- Job: passes a coil spring's force to a swinging castor arm on an indoor robot, so that the body doesn't nod.
- Datum: underside of a steel deck, heights measured downward.
- Guide: a fixed steel shoulder, 8 mm across and 50 mm long, hangs from the datum. Its head is 13 mm across and 5.5 mm high.
- Spring: 22 mm outside, 18.4 mm inside, seated on the deck. It gives 51 N at a length of 74.5 mm and 0.93 N/mm more as it shortens.
- Arm: flat steel, its top 80 mm down at rest. The plunger must hang 1 to 2 mm clear of it.
- Motion: the arm rises 13 mm at the guide's axis, tilts 8 degrees and slides about 1 mm under the plunger.
- Worst load: 63 N, off-centre.
- Dusty and unlubricated; 4,000 a year.

The plunger slides on steel at both ends without grease, so I choose acetal. It is a plain round part, turned from rod.

The head of the guide catches a shoulder inside the plunger. A 13.5 mm pocket, 28.5 mm deep, passes the head and sets the foot 1.5 mm above the arm. Above the pocket an 8.2 mm bore runs on the guide for 36 mm. When the tilted arm pushes at the edge of the foot's flat, 8.5 mm off-centre, 63 N makes 0.54 N m, and the long bore takes that with about 15 N at each end.

The body is 17.5 mm across, which leaves 0.45 mm a side inside the spring and 2 mm of wall round the pocket. A 23 mm foot, 4 mm thick, carries the spring, and its lower edge is bevelled for the tilting arm.

At 64.5 mm long, the plunger can rise 14 mm before it meets the deck. The foot's flat needs about 13 mm. A 1.5 mm chamfer leads it into the spring.

The model, in CadQuery:

```python
"""Spring plunger. Slides on the guide screw, whose head holds it against the spring; its foot meets the castor arm.
Drawn with the underside of the foot at z = 0 and z upward; at rest the underside of the deck is at z = 78.5."""

import cadquery as cq

CASTOR_H = 100
PLATE_T = 4
DECK_Z = 190
ARM_T = 6
GUIDE = (8, 50, 11)
PLUNGER_D, PLUNGER_BORES, PLUNGER_FOOT, PLUNGER_GAP, PLUNGER_STROKE = 17.5, (8.2, 13.5), (23, 4), 1.5, 14
PLUNGER_Z = CASTOR_H + ARM_T + PLUNGER_GAP
GUIDE_Z = DECK_Z - PLATE_T
PLUNGER_L, PLUNGER_POCKET = (GUIDE_Z - PLUNGER_Z - less for less in (PLUNGER_STROKE, GUIDE[1]))


def turned(*profile):
    """A solid of revolution about z, from points (radius, height)."""
    return cq.Workplane("XZ").polyline(profile).close().revolve(360, (0, 0, 0), (0, 1, 0))


(foot, foot_t), (bore, pocket) = PLUNGER_FOOT, PLUNGER_BORES
plunger = (
    turned((0, 0), (foot / 2 - 3, 0), (foot / 2, 1), (foot / 2, foot_t), (0, foot_t))
    .union(cq.Workplane("XY").circle(PLUNGER_D / 2).extrude(PLUNGER_L))
    .faces(">Z").edges().chamfer(1.5)
    .cut(cq.Workplane("XY").circle(bore / 2).extrude(PLUNGER_L))
    .cut(cq.Workplane("XY").circle(pocket / 2).extrude(PLUNGER_POCKET))
)

result = plunger
```
